- Keeps coolant out where an encoder socket is screwed on a motor's cover, round the passage for its wires (IP67).
- Datum: centre of the passage.
- Cover: a flat cast face with a passage of 8.6 x 8.8 mm, corners 1.5 mm.
- Socket: a plastic plate with a recess of 15.6 x 15.1 mm, 0.76 mm deep, over the passage. The plate's rim comes down hard on the cover.
- Clamping: four M1.6 screws on 19.4 x 12.2 mm, outside the recess.
- Four 0.8 mm pins, in a row 6.8 mm long across the 8.6 mm width, reach through the middle to their wires.
- Oil-based coolant; about 80 °C.
- Made for 60,000 motors a year.

Both faces are flat and the plate stops on its rim, so a flat gasket will do and its squeeze doesn't depend on how hard the small screws are tightened. It is cut from NBR sheet, which stands up to oil and 80 °C, on a steel-rule die; a moulded profile would need its own mould and gain nothing here.

Sheet 1 mm thick in a recess of 0.76 mm is squeezed by 24%, enough to take up a cast face's unevenness. The outside is 14.8 x 14.9 mm, so the gasket drops into the recess with 0.4 mm at two sides and 0.1 mm at the others. The opening is 10.6 x 10.8 mm, which is 1 mm back from the passage on every side, and leaves a band about 2 mm wide all round. Squeezed rubber has to go somewhere: it fills the side gaps and bulges inward by about 0.5 mm. An opening that matches the passage has no room for it: its band is 3 mm wide and bulges by nearly 1 mm, while the outer pins stand 0.9 mm from its edge, and only 0.5 mm if the gasket lies 0.4 mm to one side, so the rubber presses on a live pin. Here the edge is 1.9 mm from the pins. Even if the gasket lies 0.4 mm to one side and the band there bulges only inward, by 0.7 mm, 1.9 - 0.4 - 0.7 = 0.8 mm stays free.

CAD program (build123d, mm):

```python
"""Socket gasket."""

from build123d import *

SHAFTWAY_W, SHAFTWAY_L = 8.6, 8.8  # wire passage in the cover
FLAT_GASKET_W = 14.8
FLAT_GASKET_L = 14.9
FLAT_GASKET_T = 1
PIN_ROOM = 1  # the opening stands this far back from the passage, so that the squeezed rubber stays off the pins


def flat_gasket_outline():
    with BuildSketch() as outline:
        RectangleRounded(FLAT_GASKET_W, FLAT_GASKET_L, 1.5)
        RectangleRounded(SHAFTWAY_W + 2 * PIN_ROOM, SHAFTWAY_L + 2 * PIN_ROOM, 1.5, mode=Mode.SUBTRACT)
    return outline.sketch


with BuildPart() as gasket:
    extrude(flat_gasket_outline(), amount=FLAT_GASKET_T)

result = gasket.part
```
